We bond a frame with a bulkhead at its aft end into a small boat's open hull, and nothing yet sets how far forward it goes. I need a piece, one each side, that the frame can be pushed back against.

It sits on the hull's flat floor between two upright bulkheads. Their facing surfaces must end up 226 mm apart, within about 0.5 mm. Measured from the boat's centreline, the floor is free from 133 mm (a foam block) to 185 mm (where the hull's corner radius starts). The hull is ASA and the bulkheads are ABS.

The fitter pushes by hand, up to 50 N on each piece, until the adhesive sets. After that it carries nothing, but stays in the bilge with some brackish water, at up to 40 °C. We need 300 a year.

The only size that matters is the 226 mm length, so this is a plain strip, laser-cut from 2 mm ABS sheet. The laser holds the length well inside 0.5 mm and needs no tool. ABS bonds to the ASA floor with the same adhesive as the bulkheads and doesn't corrode.

The strip is 10 mm wide, which leaves plenty of the 52 mm of free floor on either side for the fitter's fingers. It lies flat. Loose, a strip this thin would bow upward at about 3 N (π² × 2200 × 6.7 / 226²), so it is bonded to the floor along its length before the frame goes in. Then it can't lift, and 50 N over the 8 x 2 mm that the rounded corners leave flat at each end is only 3.1 MPa. The corners are rounded to 1 mm.

CAD program (build123d, mm):

```python
"""Bay spacer. Lies on the floor beside the foam block, and sets the frame's bulkhead (mid) off from the aft one.

The origin is the middle of the strip's underside, which goes 160 mm from the boat's centreline; y runs aft.
"""

from build123d import *

WALL = 2
BULKHEAD_Y = {"aft": -182, "mid": -410, "fore": -676}
BAY_SPACER_W = 10


def pad(size, low, high, at=(0, 0), radius=0, mode=Mode.ADD):
    """A rectangular boss or pocket on the piece being built."""
    with BuildSketch(Plane.XY.offset(low)) as shape:
        with Locations(at):
            RectangleRounded(*size[:2], radius) if radius else Rectangle(*size[:2])
    extrude(shape.sketch, amount=high - low, mode=mode)


size = (BAY_SPACER_W, BULKHEAD_Y["aft"] - BULKHEAD_Y["mid"] - WALL, WALL)
radius = 1

with BuildPart() as piece:
    pad(size, 0, size[2], radius=radius)

result = piece.part
```
